A caged quadcopter needs a bumper at its widest level that also ties the cage's wires to the four motor mounts.

- Datum: the craft's axis and this part's upper face.
- Motor mounts, 38 mm across, rest on that face at radius 140 mm, at 45, 135, 225 and 315 degrees. Each has four M3 screws on a 16 mm circle, at 45 degrees to the line from the craft's axis, and needs 7 mm open at the motor's axis.
- 3 mm wires cross mid-thickness at radius 232.5 mm. At the motors' angles they run straight through, leaning outward 30 degrees as they rise. At 75, 105, 255 and 285 degrees they bend there, from 16 degrees outward below to 30 inward above.
- 7 mm sleeves on the wires bear on the lower face at all eight, and on the upper face at the four that bend.
- Loads: 65 N level on the edge; 130 N upward through the wires in a landing.
- At most 150 g and 550 mm across.
- 100 a year; no carbon laminate can be cut.

One flat plate can place four motors and eight wires at once, and its flatness levels the motor mounts. It is routed from 3 mm glass-epoxy laminate (G10) and weighs about 144 g. The same plate in aluminium would be about 210 g, over the limit.

The band is 480 mm outside and 454 inside. The sleeves' slanted ends reach in to radius 227.6 mm and have their full seat on it, as it starts at 227. Slots 3.2 mm wide let the wires through at their angles: 5.4 mm long for the straight ones and 4.9 for the bent ones. Four 4.5 mm holes are spare stations.

Spokes 11 mm wide, blended with 8 mm radii, lead to 36 mm pads under the motors.

The spokes are the weak spot. In a landing each takes 32.5 N at up to 70 mm, which is 138 MPa. G10 bears about 340 MPa in bending along its weave, so the plate is cut with the weave along the spokes. Phenolic laminate is lighter, but breaks at about 100 to 135 MPa.

Level load between two spokes can buckle the band. In phenolic I would expect that from about 55 N even with a band 15 mm wide, 10 N short of the need. G10 is about twice as stiff, so the 13 mm band should buckle from about 55 x 2 x 13/15 = 95 N, above the 65 N. A 15 mm band in G10 would bring the plate to 159 g, over the limit.

The model, in build123d:

```python
"""Equator ring. The origin is on the craft's axis, on the underside; the upper face is at z = 3. The craft faces +x."""

from math import cos, radians, sin, tan
from build123d import *

M3_CLEAR = 3.2
RING_OD = 480
RING_ID = 454
RING_T = 3  # glass-epoxy laminate (G10), cut with its weave along the spokes
SPOKE_W, SPOKE_BLEND, SPOKE_PAD_D = 11, 8, 36
STATION_R = 232.5  # the wires, 1 mm inside the band's middle
ARM_ANGLES = (315, 225, 135, 45)  # front right, rear right, rear left, front left
SIDE_ANGLES = (285, 255, 105, 75)
SPARE_ANGLES, SPARE_D = (345, 195, 165, 15), 4.5
RIB_BORE = 3.2
MAIN_SLANT = 30
SIDE_SLOT, SIDE_SLOT_IN = 4.9, 0.3  # for the wires that bend within the plate's thickness; the slot's middle lies this far inside STATION_R
MOTOR_R = 140
PAD_BORE = 7
MOTOR_PCD = 16


def polar(r, angle, across=0):
    a = radians(angle)
    return r * cos(a) - across * sin(a), r * sin(a) + across * cos(a)


MOTOR_HOLES = [polar(MOTOR_PCD / 2, a) for a in ARM_ANGLES]

with BuildPart() as ring:
    with BuildSketch() as plan:
        Circle(RING_OD / 2)
        Circle(RING_ID / 2, mode=Mode.SUBTRACT)
        with PolarLocations((MOTOR_R + STATION_R) / 2, 4, ARM_ANGLES[-1]):
            Rectangle(STATION_R - MOTOR_R, SPOKE_W)
        with PolarLocations(MOTOR_R, 4, ARM_ANGLES[-1]):
            Circle(SPOKE_PAD_D / 2)
        roots = [v for v in plan.vertices() if any(abs(abs(polar(v.X, -a, v.Y)[1]) - SPOKE_W / 2) < 0.01 for a in ARM_ANGLES)]
        fillet(roots, SPOKE_BLEND)
        with PolarLocations(MOTOR_R, 4, ARM_ANGLES[-1]):
            Circle(PAD_BORE / 2, mode=Mode.SUBTRACT)
            with Locations(*MOTOR_HOLES):
                Circle(M3_CLEAR / 2, mode=Mode.SUBTRACT)
        with Locations(*[Location(polar(STATION_R, a), a) for a in ARM_ANGLES]):
            SlotOverall(RIB_BORE / cos(radians(MAIN_SLANT)) + RING_T * tan(radians(MAIN_SLANT)), RIB_BORE, mode=Mode.SUBTRACT)
        with Locations(*[Location(polar(STATION_R - SIDE_SLOT_IN, a), a) for a in SIDE_ANGLES]):
            SlotOverall(SIDE_SLOT, RIB_BORE, mode=Mode.SUBTRACT)
        with Locations(*[polar(STATION_R, a) for a in SPARE_ANGLES]):
            Circle(SPARE_D / 2, mode=Mode.SUBTRACT)
    extrude(amount=RING_T)

result = ring.part
```
